Each year 800 soft fingertips are needed for a robot hand that feels what it touches. The pad sits on a flat seat that slants 28° to the finger's length. The seat starts 7.6 mm beyond the end joint, and the finger ends at 29.5 mm. A touch sensor of 9.6 x 14.4 x 0.5 mm is glued to the seat, its middle 9.4 mm from the seat's near end, and the pad must press on it evenly. Its lead comes from behind, through a groove 1.6 mm wide in the seat. Only the middle of the seat belongs to the finger's core: it is 10.2 mm wide and ends 16.9 mm from the near end. Round it the pad rests on the edge of the finger's back, a rounded cover 14.4 mm wide that narrows toward the tip. The cover comes off by a screw, and must leave pad and sensor on the core. The tip presses with 7 N on dry or slightly oily objects.

The pad has to pass touch on to a flat sensor and still feel like a fingertip. I make it a dome of NBR, about 4 mm thick at its fullest, that carries on the cover's outline, so no step shows where the two meet. A pocket in its back, 9.8 x 14.6 x 0.5 mm, takes the sensor with 0.1 mm all round. The sensor then lies flush, and the rubber is bonded over it and to the core's narrow margin round it, but not to the cover. The last 7.9 mm toward the tip therefore only rest on the cover, and a sharp edge could lift them.

Grooves 0.4 mm wide and 0.3 mm deep run across the dome every millimetre. They are fine enough to spread a contact over several ridges. They stop 1.3 mm above the seat, which leaves a smooth rim with no notch where a tear could start. With a flat back the press mould needs only two halves and no core beyond the pocket's shallow block.

CAD program (CadQuery, mm):

```python
"""Tip pad, lying on its flat back: z = 0 is the seat, and the origin is the middle of the seat's near end, 7.6 beyond the end joint."""

from math import copysign, cos, radians, sin
import cadquery as cq

FULLNESS = 4
TIP_RIM = 1.3
# Fingertip outlines: height, half width, front and back
ROWS = [(-1, 7.2, -5, 7.1), (5, 7.2, -5.1, 7.1), (9, 7.15, -6.3, 7.1), (13, 7.1, -6.4, 7.1), (17, 7, -5, 7.1), (21, 6.6, -2.8, 7.1),
        (24.5, 5.8, -0.3, 7.1), (27, 4.6, 2, 7.05), (28.7, 2.9, 4, 6.9), (29.5, 0.9, 5.5, 6.6)]
SEAT = (-5.3, 7.6)
LEAN = 28
SENSOR_Y = 9.4
SENSOR = (9.6, 14.4, 0.5)


def polar(r, angle):
    return r * cos(radians(angle)), r * sin(radians(angle))


def rounded_outline(z, x0, x1, y0, y1, n_front, n_back):
    """A full, rounded outline at height z: n is 2 for an ellipse and 6 for nearly a rectangle."""
    mid = (y0 + y1) / 2
    fine = []
    for k in range(721):
        c, s = polar(1, k / 2 - 90)
        n, reach = (n_back, y1 - mid) if s > 0 else (n_front, mid - y0)
        fine.append(cq.Vector((x0 + x1) / 2 + (x1 - x0) / 2 * copysign(abs(c) ** (2 / n), c), mid + reach * copysign(abs(s) ** (2 / n), s), z))
    run = [0]
    for a, b in zip(fine, fine[1:]):
        run.append(run[-1] + (b - a).Length)
    points = []
    for k in range(28):
        s = run[-1] * k / 28
        i = sum(r <= s for r in run) - 1
        points.append(fine[i] + (fine[i + 1] - fine[i]) * ((s - run[i]) / (run[i + 1] - run[i])))
    return cq.Wire.assembleEdges([cq.Edge.makeSpline(points, periodic=True, parameters=list(range(29)))])


def tip_skin(rows):
    return cq.Solid.makeLoft([rounded_outline(z, -w, w, y0, y1, 2.7, FULLNESS - 1.2 * (z / rows[-1][0]) ** 2) for z, w, y0, y1 in rows])


# The slanted face that carries sensor and pad: y runs to the fingertip, z out of the pad.
pad_plane = cq.Plane(origin=(0, *SEAT), xDir=(1, 0, 0), normal=(0, *polar(1, 180 - LEAN)))

skin = cq.Workplane(obj=tip_skin(ROWS).moved(cq.Location(pad_plane).inverse))
length = (ROWS[-1][0] - SEAT[1]) / cos(radians(LEAN))

# Grip grooves, 0.3 deep all over the skin
grooves = (
    cq.Workplane("XY", origin=(0, 0, TIP_RIM))
    .pushPoints([(0, 2.5 + k) for k in range(int(length) - 4)])
    .rect(30, 0.4)
    .extrude(10)
    .cut(skin.translate((0, 0, -0.3)))
)

sensor_pocket = cq.Workplane("XY", origin=(0, SENSOR_Y, 0)).box(
    SENSOR[0] + 0.2, SENSOR[1] + 0.2, SENSOR[2], centered=(True, True, False)
)

result = (
    skin
    .intersect(cq.Workplane("XY", origin=(0, 0.1, 0)).box(30, 49.9, 15, centered=(True, False, False)))
    .cut(grooves)
    .cut(sensor_pocket)
)
```
